One shaft carries the motor's rotor and drives a crank at each end of a dry twin piston vacuum pump. Positions are in mm from the rotor's middle, along the axis.

- Rotor: 62 long, centred, bore 21.5, pressed on.
- 6203 bearings, 17 bore: the right one lies from 54 to 66, the left one from 52.1 to 64.1. A wave washer pushes the left one inward.
- Cranks: bore 12, from 69.5 to 99 on each side. Each has an M6 set screw at 92.5, in line with its throw. The two throws must point opposite ways.
- Fans: D-shaped 10 mm bore, from 104 to 119, each kept on by a 10 x 1 circlip.
- Guards close the ends at 132.

Each piston loads its crank with up to 490 N at 77. Peak torque is 4.3 N m. It runs continuously at 1,400 rpm, in air of -5 to 40 °C. We build 10,000 pumps a year.

Everything outside the rotor slides on from its own end, so the diameter steps down outward: 21.54, 17.01, 11.98 and 9.98 mm. Each step is a shoulder that places a bearing, crank or fan. The rotor has no shoulder; 0.04 mm of interference holds it.

The shaft is C45, turned, with milled flats and ground seats. The bearing seats are held between 17.001 and 17.012 mm, so the inner rings always press on.

Bending stress is highest where the crank seat begins: 490 N x 7.5 mm over 169 mm³ gives 22 MPa, before notch effects.

Each set screw bears on a flat 14 mm long, 5 mm from the axis. The flats at the two ends face opposite ways, which sets the throws 180° apart without a fixture. The fan seats have flats 4 mm from the axis to turn the D-shaped bores. A groove 9.6 mm in diameter and 1.1 mm wide takes each circlip, 0.15 mm beyond the fan. The overall length of 246 mm stays inside the guards.

The model, in CadQuery:

```python
"""Shaft."""

import cadquery as cq

SEAT_X = 66
MAIN_BORE = 17
MAIN_W = 12
WAVE_H = 1.9  # the wave washer is 3.55 high when free and pushes 70 N
ROTOR_SEAT, ROTOR_FIT, CRANK_SEAT, CRANK_FLAT = 21.5, 0.04, 12, 5
FAN_SEAT, FAN_FLAT, SHAFT_END, CLIP_GROOVE, CLIP_SLOT = 10, 4, 123, 9.6, 1.1  # groove to DIN 471
SLIP = 0.02
ECCENTRIC_X, SET_SCREW_X = 69.5, 92.5
FAN_X = 104
FAN_H = 15
CLIP_X = FAN_X + FAN_H + 0.15


def shaft_seats(side):
    """(diameter, from, to), outward from the middle. The left shoulder stands back for the wave washer."""
    shoulder = SEAT_X - MAIN_W - (WAVE_H if side < 0 else 0)
    return [
        (ROTOR_SEAT + ROTOR_FIT, 0, shoulder),
        (MAIN_BORE + 0.01, shoulder, ECCENTRIC_X),
        (CRANK_SEAT - SLIP, ECCENTRIC_X, FAN_X),
        (FAN_SEAT - SLIP, FAN_X, SHAFT_END),
    ]


shaft = cq.Workplane("XY")
for s in (-1, 1):
    for d, start, end in shaft_seats(s):
        seat = (
            cq.Workplane("XY", origin=(0, 0, s * start))
            .circle(d / 2)
            .extrude(s * (end - start))
            .edges("<Z" if s < 0 else ">Z")
            .chamfer(0.3)
        )
        shaft = shaft.union(seat)

for s in (-1, 1):  # the flats of the two ends lie opposite
    crank_flat = cq.Workplane("XY").box(CRANK_SEAT, 4, 14).translate((0, s * (CRANK_FLAT + 2), s * SET_SCREW_X))
    fan_flat = (
        cq.Workplane("XY")
        .box(FAN_SEAT, 4, SHAFT_END - FAN_X)
        .translate((0, s * (FAN_FLAT + 2), s * (FAN_X + SHAFT_END) / 2))
    )
    groove = (
        cq.Workplane("XY", origin=(0, 0, s * CLIP_X))
        .circle(FAN_SEAT)
        .circle(CLIP_GROOVE / 2)
        .extrude(s * CLIP_SLOT)
    )
    shaft = shaft.cut(crank_flat).cut(fan_flat).cut(groove)

result = shaft
```
